Two inductive switches tell a vehicle's control when its lifting cradle is down and when it is at travelling height. They need one holder, which the cradle must be able to come down round.

- Datum: z from the top of the base plate, x from the cradle's middle plane. Seen from above, the tapped holes, both switches and the cradle's slot share one centre line along x.
- Tapped M6 holes in the base at x = 31 and 51.
- The switches are M12, 35 mm long, and lie along x at z = 17 and z = 152. Their sensing faces are at x = 97, and their targets pass at x = 99.
- Each is clamped by two nuts, 6 mm thick and 18 mm across flats.
- When down, the cradle leaves a slot 44 mm wide for the holder, with rollers 172 mm above the base.
- Loads are only vibration and the pull of the leads.
- 20 a year; indoors, some oil mist.

Both switches point the same way, one above the other, so a single upright strip with a foot will do. It is cut from 3 mm galvanised sheet, bent once, and needs no paint. The sheet holds two light switches steady and is thin enough to clamp between their nuts.

The strip is 32 mm wide, which leaves 6 mm each side in the cradle's slot. It ends at z = 165, 13 mm above the upper switch and 7 mm below the lowered rollers.

Its front face stands at x = 79, about the middle of the switches' length, so both nuts find thread and the gap can be adjusted. The foot runs back 60 mm from there, over the two screws.

The switch holes are 12.5 mm. The lower one's edge is less than 5 mm above the bend, which would pull it oval, so that hole is drilled after bending.

The part in build123d (millimetres):

```python
"""Switch bracket. Its x starts at the strip's front face, which stands at x = 79 in the brief; z is the brief's."""

from functools import cache
from build123d import *

BOTTOM = 30
SKIN, SKIN_BEND = 3, 3
PAD = 15
SEAT_Z = BOTTOM + PAD
RAISED = 138
ROLLER_Z = 395
CHEEK_R = 32
SHOE_L = 240
SHOE_Z = ROLLER_Z + CHEEK_R - SHOE_L
POST_NOTCH = (22, 10)
SWITCH_D = 12
BRACKET_W = 32
BRACKET_BOLTS = [(-48, 0), (-28, 0)]
OVERRUN = 3
LIFT_SWITCH_Z = [SHOE_Z + POST_NOTCH[1] - RAISED + lift for lift in (OVERRUN, RAISED)]  # down, and at travelling height
M6 = 6
CLEAR = {3: 3.4, 4: 4.5, 5: 5.5, 6: 6.6, 8: 9, 10: 11, 12: 13.5}
CUT = Mode.SUBTRACT


def outline(points, mode=Mode.ADD):
    """A polygon in the current sketch, whichever way round its corners are listed."""
    area = sum(a[0] * b[1] - b[0] * a[1] for a, b in zip(points, [*points[1:], points[0]]))
    Polygon(*(points if area > 0 else points[::-1]), align=None, mode=mode)


def rod(d, start, end, at=((0, 0),), mode=Mode.ADD, along="Z"):
    """Cylinders in the current part from start to end along an axis; at gives the two other coordinates, in the order x, y, z."""
    mid = (start + end) / 2
    with Locations(*[{"X": (mid, u, v), "Y": (u, mid, v), "Z": (u, v, mid)}[along] for u, v in at]):
        Cylinder(d / 2, abs(end - start), rotation={"X": (0, 90, 0), "Y": (90, 0, 0), "Z": (0, 0, 0)}[along], mode=mode)


def folded(points, t, r, plane):
    """The section of a bent sheet: its underside follows the points, the metal lies to their left, and r is the inside radius."""
    ways = [(Vector(b) - Vector(a)).normalized() for a, b in zip(points, points[1:])]
    lefts = [Vector(-w.Y, w.X) for w in ways]
    mitres = [lefts[0], *((a + b) / (1 + a.dot(b)) for a, b in zip(lefts, lefts[1:])), lefts[-1]]
    far = [Vector(p) + m * t for p, m in zip(points, mitres)]
    with BuildSketch() as section:
        outline([*points, *((p.X, p.Y) for p in reversed(far))])
        for k in range(1, len(points) - 1):
            turns_left = ways[k - 1].cross(ways[k]).Z > 0
            for corner, radius in ((Vector(points[k]), r + t * turns_left), (far[k], r + t * (not turns_left))):
                fillet(section.vertices().sort_by_distance(corner)[0], radius)
    return plane * section.sketch


SWITCH_LINE = [(BRACKET_BOLTS[0][0] - 12, 0), (0, 0), (0, LIFT_SWITCH_Z[1] - SEAT_Z + 13)]


@cache
def make_switch_bracket():
    with BuildPart() as bracket:
        extrude(folded(SWITCH_LINE, SKIN, SKIN_BEND, Plane.XZ), amount=BRACKET_W / 2, both=True)
        rod(CLEAR[M6], 0, SKIN, BRACKET_BOLTS, CUT)
        rod(SWITCH_D + 0.5, -SKIN, 0, [(0, z - SEAT_Z) for z in LIFT_SWITCH_Z], CUT, "X")
    return bracket.part


result = make_switch_bracket()
```
